- Blows disinfectant fog out of a robot's round head. Four sit around it.
- Datum: where the nozzle's axis meets the upright axis of the head. The nozzle's axis rises outward at 23 degrees.
- Inner end: a rubber sleeve grips a 35 mm tube from 38 to 50 mm out along the axis. The tube must end at least 20 mm from the datum.
- A vertical M4 screw comes down 23 mm from the head's axis and must lock the nozzle against pulling and turning.
- Head: a drum of 268 mm diameter with a 38 mm hole for the tube. The hole must be covered from outside.
- The mouth lies within 200 mm of the head's axis.
- Bore: at least 28 mm throughout. Condensate runs inward.
- People will knock and grab it.
- 480 a year, from a small single mould.

One moulding has to be both a straight tube and a cover for the hole. At 480 a year a small mould is worth having, and PP stands disinfectant and knocks.

The tube is 155 mm long from mouth to inner end, with a wall of about 1.9 mm. Outside and bore both taper by 0.55 degrees, so that the part leaves the mould. The tube measures about 35 mm at the sleeve and still passes the 38 mm hole. The bore is 30.7 mm at its narrowest, at the inner end. The tube's outer edge there is chamfered to enter the rubber.

Around the tube a hollow skirt with a 2.2 mm wall widens from 48 mm at the mouth toward the head. It is trimmed to the drum's curve, so it sits close and hides the hole. A small flat on its edge takes the gate.

The lock screw enters a 7 mm hole, drilled in a jig. The play around M4 takes up the tolerances.

The part in CadQuery (millimetres):

```python
"""Nozzle. Its mouth is at the origin and its tube runs down z; the skirt is trimmed to the head's band."""

import math
import cadquery as cq

HEAD_D = 268
NOZZLE_MOUTH_D = 48
NOZZLE_MOUTH_AT = (165, 18)
NOZZLE_TILT = 23
NOZZLE_TAPER = 16
MOUTH_TILT = 35
NOZZLE_T = 2.2
GATE_LAND = 37.6
SPIGOT_D = 35
SPIGOT_SEAT = 27
SPIGOT_END_R = 22
LOCK_R, LOCK_HOLE = 23, 7  # the vertical lock screw's distance from the head's axis, and the hole in the tube that it stands in


def revolved(points):
    """A half section of (radius, height) points, revolved about z."""
    return cq.Workplane("XZ").polyline(points).close().revolve(360, (0, 0, 0), (0, 1, 0))


NOZZLE_AT = cq.Location(cq.Vector(NOZZLE_MOUTH_AT[0], 0, NOZZLE_MOUTH_AT[1]), cq.Vector(0, 1, 0), 90 - NOZZLE_TILT)
SPIGOT_L = round((NOZZLE_MOUTH_AT[0] - SPIGOT_END_R) / math.cos(math.radians(NOZZLE_TILT)))
LOCK_Z = (LOCK_R + SPIGOT_D / 2 * math.sin(math.radians(NOZZLE_TILT)) - NOZZLE_MOUTH_AT[0]) / math.cos(math.radians(NOZZLE_TILT))
LOCK = (-SPIGOT_D / 2 - 1, 0, round(LOCK_Z, 1) - 0.5)  # on the upper side of a nozzle's tube


def head_band():
    """The head's drum as a nozzle sees it."""
    drum = cq.Workplane("XY").cylinder(400, HEAD_D / 2)
    return cq.Workplane(obj=drum.val().moved(NOZZLE_AT.inverse))


def above_mouth(inset=0):
    """The space outside the tilted mouth, from a plane that lies inset below it."""
    return (
        cq.Workplane("XY")
        .box(200, 200, 100, centered=(True, True, False))
        .translate((0, 0, -inset))
        .rotate((0, 0, 0), (0, 1, 0), NOZZLE_TILT - MOUTH_TILT)
    )


def nozzle_cone(inset=0):
    taper, over, under = math.tan(math.radians(NOZZLE_TAPER)), 10, 70
    radius = NOZZLE_MOUTH_D / 2 - inset / math.cos(math.radians(NOZZLE_TAPER))
    cone = revolved([(0, -under), (radius + under * taper, -under), (radius - over * taper, over), (0, over)])
    return cone.cut(above_mouth(inset))


def nozzle_tube(bore):
    """The tube from the mouth to its inner end, or its bore; its chamfered end pushes into a rubber sleeve."""
    draft, seat = math.tan(math.radians(0.55)), SPIGOT_SEAT - SPIGOT_L
    r = SPIGOT_D / 2 + 0.04
    if bore:
        wall = [(r - NOZZLE_T, -SPIGOT_L), (r - NOZZLE_T + (SPIGOT_L + 10) * draft, 10)]
    else:
        wall = [(r - 0.6, -SPIGOT_L), (r - (SPIGOT_SEAT - 1) * draft, 1 - SPIGOT_L), (r + (10 - seat) * draft, 10)]
    return revolved([(0, -SPIGOT_L), *wall, (0, 10)])


nozzle = (
    nozzle_cone()
    .cut(nozzle_cone(NOZZLE_T))
    .cut(head_band())
    .cut(cq.Workplane("YZ", origin=(GATE_LAND, 0, 0)).rect(200, 400).extrude(100))  # a small flat for the gate
    .union(nozzle_tube(False).cut(above_mouth(1)))
    .cut(nozzle_tube(True))
    .cut(cq.Workplane("YZ", origin=LOCK).circle(LOCK_HOLE / 2).extrude(3 * NOZZLE_T))
)

result = nozzle
```
